Two nested compression springs store the energy for each tap change, and this part is their fixed abutment at the crank end; it also guides the rod that pulls them together. Taking the face under the springs as zero, the outer spring (55 outside, 42 inside) presses there with up to 1,690 N and the inner one (23 outside) with 300 N, and a steel tube of 30 outside and 24 bore runs back between them from the same face and has to hold the full 1,990 N in tension. The rod passes through the centre in a pressed-in bush, 14 mm outside and 15 mm long, and at rest its head stands 17 mm in front of the face. The assembly swings 7° either way in oil at up to 100 °C; 300 a year.

The cap takes the springs' push and hands it to the tube as a pull, so the two must become one piece. I turn the cap from S355, which welds well, and TIG-weld the tube into it all round.

A collar 41 across and 5 high stands on the spring face. Outside, it centres the outer spring with 0.5 mm all round; inside, a socket of 30.1 holds the tube true for welding. The inner spring stands on the socket's floor, inside the tube.

The flange is 56 across, just over the spring, and 6 thick. The outer spring bears about 4 mm outside the collar, which bends the flange with only some 8 MPa.

Toward the crank a tapered boss brings the bore of 14 to a length of 15, so the whole bush is supported. The boss ends 2 mm short of the rod's head at rest.

The model, in CadQuery:

```python
"""Spring cap."""

import cadquery as cq

BUSH_12 = (12, 14, 15)
SPRING_TUBE_R = 15
SPRING_CAP_T = 6
SPRING_PILOT_R, SPRING_PILOT_L = 20.5, 5  # radius and height of the collar that centres the outer spring
OUTER_SPRING = dict(wire=6.5, outer=55, active_coils=9, free_length=177, fitted_length=140)


(_, bore, length), r, back = BUSH_12, OUTER_SPRING["outer"] / 2 + 0.5, -SPRING_CAP_T
cap = (
    cq.Workplane("XZ")
    .polyline([(0, -length), (bore / 2 + 4, -length), (bore / 2 + 6, back), (r, back), (r, 0), (0, 0)])
    .close()
    .revolve(360, (0, 0, 0), (0, 1, 0))
)
pilot = cq.Workplane("XY").circle(SPRING_PILOT_R).extrude(SPRING_PILOT_L).faces(">Z").edges().chamfer(1)

result = (
    cap.union(pilot)
    .faces(">Z")
    .workplane(origin=(0, 0, 0))
    .cboreHole(bore, 2 * SPRING_TUBE_R + 0.1, SPRING_PILOT_L)  # centres the tube for welding
)
```
